Each arm carries one road wheel of a tracked robot and swings on a fixed pin. Positions are from the pin's axis and the track's middle plane, rearward and down.

- Wheel axis: 118 mm back, 128.5 mm down; two 6204 bearings, outer faces 36 mm apart, each against a bore circlip.
- Track lugs pass 20 to 32 mm each side of the middle plane.
- Pin: two flanged bushes 30 x 34 x 26, flanges 42 x 2 seated 32 mm from the middle plane. A 45.6 mm neck with an O-ring enters from inboard.
- Outboard cap: 75 mm, four M5 on a 59 mm circle.
- Damper: 10 mm pin, 120 mm back, 83 mm down, in a fork 16.4 mm wide and open 17 mm above the pin.
- Loads: 4 kN up at the wheel; 1.2 kN sideways at the ground, 84 mm below its axis.
- Swing: 4° down, 20° up. Mud and water.
- 1,200 a year, for both sides of the robot.

Two hubs of different widths, a web and an ear meet at odd angles. At 1,200 a year, investment casting in steel gives that shape directly and leaves only bores, faces and threads to machine.

The ear stands above the wheel, so the 4 kN goes almost straight into the damper. The side load sizes the web, 40 by 16 mm: 1,200 N × 200 mm / (40 × 16² / 6) = 140 MPa where it leaves the pivot boss.

The wheel hub is 36 mm wide, 2 mm clear of the lugs each side, and 62 mm across, which leaves 6 mm outside the circlip grooves. The pivot boss is 72 by 88 mm. Its 46 mm counterbores take the bush flanges and the O-ring. The ear is 16 mm thick and ends 12 mm above its pin.

Both faces are machined alike, so one casting serves left and right.

CAD program (OpenSCAD, mm):

```openscad
// Trailing arm. The origin is on the pin's axis in the track's middle plane; x runs forward, y up and z across the track.

$fn = 96;
eps = 0.01;

BAND = 16;
TREAD = 10;
ROAD_D = 115;
AXLE_Z = BAND + TREAD + ROAD_D / 2;
PIVOT = [448, 212];
ARM_AXLE = [-118, AXLE_Z - PIVOT.y];  // from the pivot
SEAT_X = PIVOT.x - 76;
SEAT_Z = 287;
SEAT_NOSE = 46;
ARM_T = 16;
HUB_W = 36;
PIVOT_W = 88;
PIVOT_SEAT = 32;
WHEEL_SEAT = 46.98;  // M7, as all bearing seats
CLIP_GROOVE = [49.5, 1.85];
CLIP_Z = HUB_W / 2 - 14;
PIVOT_BOSS = 72;
WHEEL_BOSS = 62;
PIVOT_PCD = 59;
SHOCK_L = 158;
THREAD_M5 = [0.8, 4.2];  // pitch, tap drill
WEB_W = 40;
ROOT_R = 2;
EAR_R = 11;

EYE_X = SEAT_X - SEAT_NOSE;
LEAN = 2;  // the damper's lower eye lies this far ahead of the upper one
ARM_EYE = [EYE_X + LEAN - PIVOT.x, SEAT_Z - sqrt(pow(SHOCK_L, 2) - pow(LEAN, 2)) - PIVOT.y];


// Stepped round hole, corners as [diameter, z].
module sink(corners) {
    rotate_extrude() polygon([for (c = corners) [c[0] / 2, c[1]]]);
}

// Puts its children on both faces of a piece of width w, z pointing out.
module both_faces(w) {
    for (side = [0, 1])
        mirror([0, 0, side]) translate([0, 0, w / 2]) children();
}

// Blind tapped hole: the tap drill goes two pitches deeper and ends in its point.
module tap(d, depth, thread) {
    core = thread[1];
    end = depth + 2 * thread[0];
    sink([[0, eps], [d, eps], [d, -depth], [core, -depth], [core, -end], [0, -end - 0.3 * core]]);
}

// A fitting bore with its lead-in.
module seat(d, depth, lead = 0.5) {
    sink([[0, eps], [d + 2 * lead, eps], [d + 2 * lead, 0], [d, -lead], [d, -depth], [0, -depth]]);
}

module web() {
    rotate(atan2(ARM_AXLE.y, ARM_AXLE.x))
        translate([0, -WEB_W / 2]) square([norm(ARM_AXLE), WEB_W]);
}

// The damper's ear, rounded at its two upper corners.
module ear() {
    foot = [ARM_AXLE + [-19, 20], ARM_AXLE + [19, 20]];
    hull() {
        offset(r = EAR_R) offset(delta = -EAR_R)
            polygon([foot[0], foot[1], ARM_EYE + [12, 12], ARM_EYE + [-11, 12]]);
        polygon([foot[0], foot[1], ARM_EYE]);
    }
}

// Disc that flares from a boss of diameter d into both faces of the web.
module root(d) {
    rotate_extrude() difference() {
        translate([0, -ARM_T / 2 - ROOT_R]) square([d / 2 + ROOT_R, ARM_T + 2 * ROOT_R]);
        for (way = [1, -1])
            translate([d / 2 + ROOT_R, way * (ARM_T / 2 + ROOT_R)]) circle(ROOT_R);
    }
}

// The arm as it is cast: web, pivot boss, wheel hub and the damper's ear.
module arm_body() {
    intersection() {
        linear_extrude(ARM_T + 4 * ROOT_R, center = true) {
            web();
            ear();
        }
        union() {
            cube([500, 500, ARM_T], center = true);
            root(PIVOT_BOSS);
            translate(ARM_AXLE) root(WHEEL_BOSS);
        }
    }
    cylinder(d = PIVOT_BOSS, h = PIVOT_W, center = true);
    translate(ARM_AXLE) cylinder(d = WHEEL_BOSS, h = HUB_W, center = true);
}

// One bore for two 6204 bearings, each against a circlip (DIN 472) near the middle.
module wheel_bores() {
    both_faces(HUB_W) seat(WHEEL_SEAT, HUB_W / 2 + eps);
    for (way = [1, -1])
        translate([0, 0, way * (CLIP_Z - CLIP_GROOVE[1] / 2)])
            cylinder(d = CLIP_GROOVE[0], h = CLIP_GROOVE[1], center = true);
}

module arm_bores() {
    shoulder = PIVOT_SEAT - PIVOT_W / 2;
    cylinder(d = 34, h = PIVOT_W, center = true);
    both_faces(PIVOT_W) {  // alike on both faces, so that one arm serves left and right
        sink([[0, eps], [47, eps], [47, 0], [46, -0.5], [46, shoulder],
              [35, shoulder], [34, shoulder - 0.5], [0, shoulder - 0.5]]);
        for (k = [0:3])
            rotate(90 * k) translate([PIVOT_PCD / 2, 0]) tap(5, 10, THREAD_M5);
    }
    translate(ARM_AXLE) wheel_bores();
    translate(ARM_EYE) cylinder(d = 10.1, h = ARM_T + 2 * eps, center = true);
}

difference() {
    arm_body();
    arm_bores();
}
```
